For setting up a knee simulator we want a replica of a tibial component, and a spare: two a year. It runs greased and need not give wear data.

The underside of its tray is z = 0, with the stem's axis as origin and y to the rear. It is cemented into a bed with a pocket 74.5 x 52.5, end radii about 24, 2 mm deep. The stem's hole is 15.5 mm wide to z = -24.6 and 15 mm from z = -30.6 to its end at z = -36.

Above it rolls a printed ABS femoral component with two condyles at x = ±22, of radius 37 fore-aft and 30 sideways. They must touch at z = 10, y = 5, and tend to return there. Together they press with 1,000 N, at times on one side only, with 265 N fore-aft and 6 N m of twist. It should look like a real tray, with room for a ligament at the back.

Two replicas with hollow surfaces are quickest to print. I choose ABS, which is tougher than PLA under rubbing, and print it solid with the dishes up.

Each condyle gets a spherical dish of radius 70, with its lowest point at x = ±22, y = 5, z = 10. It is flatter than the condyle in both directions, so the knee can roll and twist but settles back. With all 1,000 N on one side I estimate a contact pressure of about 42 MPa (Hertz, 2.2 GPa), still to be tested; 10 mm of solid plastic lies under it.

The tray is 74 x 52, so it fits the pocket with 0.25 mm all round. It is 12.5 thick at the middle and slopes 3° down to the rear, where a notch 12 wide and 13 deep leaves room for the ligament. The stem is 15 across at the top, steps down and tapers to 11 at 34 mm, short of the hole's end.

CAD program (build123d, mm):

```python
"""Tibial implant. A stemmed tray with two dishes; its underside lies at z = 0."""

from build123d import *

BASE_T = 13
KNEE_Z = 423  # flexion axis
CONDYLE_R = 37
CONDYLE_X = 22
TRAY_W, TRAY_D, TRAY_T, TRAY_SLOPE, DISH_R = 74, 52, 12.5, 3, 70
TRAY_NOTCH_W, TRAY_NOTCH_D = 12, 13
STEM_D, STEM_TIP, STEM_L, STEM_STEP = 15, 11, 34, (12.5, 14)  # the step: diameter under it, depth
CUP_H = 113.5
TRAY_Z = CUP_H - 1
ACT_L = 160
LIFT_OUT = 22
BEAM_H = 20
TIBIA_Y = -5  # the stem's axis lies 5 in front of the flexion axis
CARRIAGE_T = 8
CARRIAGE_GAP = 0.5
CARRIAGE_Z = BASE_T + BEAM_H + CARRIAGE_GAP
DECK_Z = CARRIAGE_Z + CARRIAGE_T
ROLLER_H = 15
RECESS_DEEP = 1.5
ROLLER_Z = DECK_Z - RECESS_DEEP
PULLEY_BOSS = (58, 0.5)
PULLEY_FACE = 17
PULLEY_Z = ROLLER_Z + ROLLER_H + PULLEY_BOSS[1]
DISC_T = 8
DISC_Z = PULLEY_Z + PULLEY_FACE
LIFT_LOW = DISC_Z + DISC_T
LID_GAP = 1  # clearance under the lift actuator
LIFT_H = LID_GAP + ACT_L
LIFT_Z = LIFT_LOW + LIFT_H
CUP_Z = LIFT_Z + LIFT_OUT
SIDES = (-1, 1)


def turned(*profile):
    """Revolves a half section (radius, z) about z."""
    with BuildSketch(Plane.XZ) as half:
        Polygon(*profile, align=None)
    revolve(half.sketch, Axis.Z)


def tray_outline(play=0):
    with BuildSketch() as outline:
        RectangleRounded(TRAY_W + 2 * play, TRAY_D + 2 * play, 0.46 * TRAY_D + play)
    return outline.sketch


low = KNEE_Z - CONDYLE_R - CUP_Z - TRAY_Z
with BuildPart() as tibia:
    extrude(tray_outline(), 2 * TRAY_T)
    split(bisect_by=Plane(Location((0, 0, TRAY_T), (-TRAY_SLOPE, 0, 0))), keep=Keep.BOTTOM)
    with Locations(*[Location((s * CONDYLE_X, -TIBIA_Y, low + DISH_R), (90, 0, 0)) for s in SIDES]):
        Sphere(DISH_R, rotation=(0, 0, 90), mode=Mode.SUBTRACT)
    with BuildSketch():
        with Locations((0, TRAY_D / 2)):
            SlotOverall(2 * TRAY_NOTCH_D, TRAY_NOTCH_W, rotation=90)
    extrude(amount=2 * TRAY_T, mode=Mode.SUBTRACT)
    neck, step = STEM_STEP
    turned((0, 0), (STEM_D / 2, 0), (STEM_D / 2, 1 - step), (neck / 2, -step), (STEM_TIP / 2, -STEM_L), (0, -STEM_L))
    fillet(tibia.edges().sort_by(Axis.Z)[0], STEM_TIP / 3)

result = tibia.part
```
